A small brushless motor drives the first wheel of a servo's gear train through this part. Heights run from the motor's front face.

- Shaft: 1.0 mm, plain, ending 1.85 high. It can be backed from behind during fitting.
- Mating wheel: 21 teeth, module 0.3, 20 degrees, teeth shifted in by 0.6 module. Its axis is 4.2 mm away and its face lies 0.75 to 1.35 high. The reduction must be 3:1.
- The part goes in with the motor through a 3.5 mm hole and slides into mesh endways, unseen.
- Axial room: from the motor's pilot at 0.6 to another gear at 2.25.
- Torque: 3.9 mN m for seconds, 1.3 mN m for good; up to 26,000 rpm, greased.
- Yearly need: 2,000.

A 3:1 reduction against 21 teeth means seven teeth. Fewer than 17 are undercut unless shifted out, here by at least 1 - 7/17 = 0.59 module. A shift of 0.6 does it and matches the wheel. The tips measure 2.94 mm, so the pinion passes the 3.5 mm hole.

The tooth force is only 3.9 / 1.05 = 3.7 N, so the steel need not be case-hardened. The press fit also argues against it: the bore is 0.99 mm on a 1.0 mm shaft, under a rim of 0.36 mm. That stretches the steel past its yield. Tough 42CrMo4 at 30 HRC should take a small set and still grip, where a hard case could crack; the grip is to be tested.

The length is 1.2 mm for a 0.6 mm wheel. This leaves room for a 0.3 mm chamfer on the leading tips, which helps the teeth find their gaps. The other end has a 0.1 mm lead-in for the shaft.

The part in FreeCAD (millimetres):

```python
"""Motor pinion. The end at z = 0 is chamfered, and slides into mesh.

It is drawn upside down: z = 0 lies 1.85 above the motor's front face, level with the shaft's end, and z runs down towards the motor.
"""

import FreeCAD as App
import Part
from FreeCAD import Vector
from math import acos, cos, degrees, pi, radians, sin, tan

LEAD_IN, FINE_LEAD_IN = 0.3, 0.1  # the fine one is for pin holes, gear bores and thin walls
PINION_TEETH, ADDENDUM = 7, 0.8
MODULE = 0.3  # the finest hob, for all stages
SHIFT = 0.6  # a pinion is shifted out, which thickens its rim, and its wheel in by as much
PRESSURE_ANGLE, BACKLASH = 20, 0.008  # off the thickness of this pinion's teeth; the mating wheel's are thinned by 0.022
PINION_TIP_D = MODULE * (PINION_TEETH + 2 * ADDENDUM + 2 * SHIFT)
MOTOR_PINION_L, MOTOR_PINION_BORE = 1.2, 0.99


def polar(radius, angle):
    return Vector(radius * cos(angle), radius * sin(angle), 0)


def bore(part, x, y, diameter, z0, z1, lead_in=0):
    """Cuts a flat-bottomed bore from its mouth at z0 to z1."""
    mouth, direction = Vector(x, y, z0), Vector(0, 0, z1 - z0)
    part = part.cut(Part.makeCylinder(diameter / 2, abs(z1 - z0), mouth, direction))
    if lead_in:
        part = part.cut(Part.makeCone(diameter / 2 + lead_in, diameter / 2, lead_in, mouth, direction))
    return part


def root_radius(teeth, shift):
    return MODULE * (teeth / 2 - 1.25 + shift)


def half_tooth(teeth, shift, radius, backlash=BACKLASH):
    """Half the angle that an involute tooth fills at this radius."""
    alpha = radians(PRESSURE_ANGLE)
    local = acos(min(1, MODULE * teeth / 2 * cos(alpha) / radius))
    return (pi / 2 + 2 * shift * tan(alpha) - backlash / MODULE) / teeth + tan(alpha) - alpha - tan(local) + local


def gear_outline(teeth, shift, tip_d, backlash=BACKLASH):
    """Involute teeth, the first on +x."""
    root, base, tip, pitch = root_radius(teeth, shift), MODULE * teeth / 2 * cos(radians(PRESSURE_ANGLE)), tip_d / 2, 2 * pi / teeth
    middle = (base + tip) / 2

    def flank(tooth, side, radius):
        return polar(radius, tooth * pitch + side * half_tooth(teeth, shift, radius, backlash))

    edges = []
    for k in range(teeth):
        edges += [
            Part.LineSegment(flank(k, -1, root), flank(k, -1, base)).toShape(),
            Part.Arc(flank(k, -1, base), flank(k, -1, middle), flank(k, -1, tip)).toShape(),
            Part.Arc(flank(k, -1, tip), polar(tip, k * pitch), flank(k, 1, tip)).toShape(),
            Part.Arc(flank(k, 1, tip), flank(k, 1, middle), flank(k, 1, base)).toShape(),
            Part.LineSegment(flank(k, 1, base), flank(k, 1, root)).toShape(),
            Part.Arc(flank(k, 1, root), polar(root, (k + 0.5) * pitch), flank(k + 1, -1, root)).toShape(),
        ]
    return Part.Face(Part.Wire(edges))


rim = PINION_TIP_D / 2
pinion = gear_outline(PINION_TEETH, SHIFT, PINION_TIP_D).extrude(Vector(0, 0, MOTOR_PINION_L))

chamfer = Part.Face(Part.makePolygon([
    Vector(rim - LEAD_IN, 0, 0),
    Vector(rim + LEAD_IN, 0, 0),
    Vector(rim + LEAD_IN, 0, 2 * LEAD_IN),
    Vector(rim - LEAD_IN, 0, 0),
]))
# start the revolution in a tooth gap, so that its seam splits no tooth
chamfer.rotate(Vector(0, 0, 0), Vector(0, 0, 1), degrees(pi / PINION_TEETH))
pinion = pinion.cut(chamfer.revolve(Vector(0, 0, 0), Vector(0, 0, 1), 360))

pinion = bore(pinion, 0, 0, MOTOR_PINION_BORE, MOTOR_PINION_L, 0, FINE_LEAD_IN)

result = pinion
Part.show(result)
```
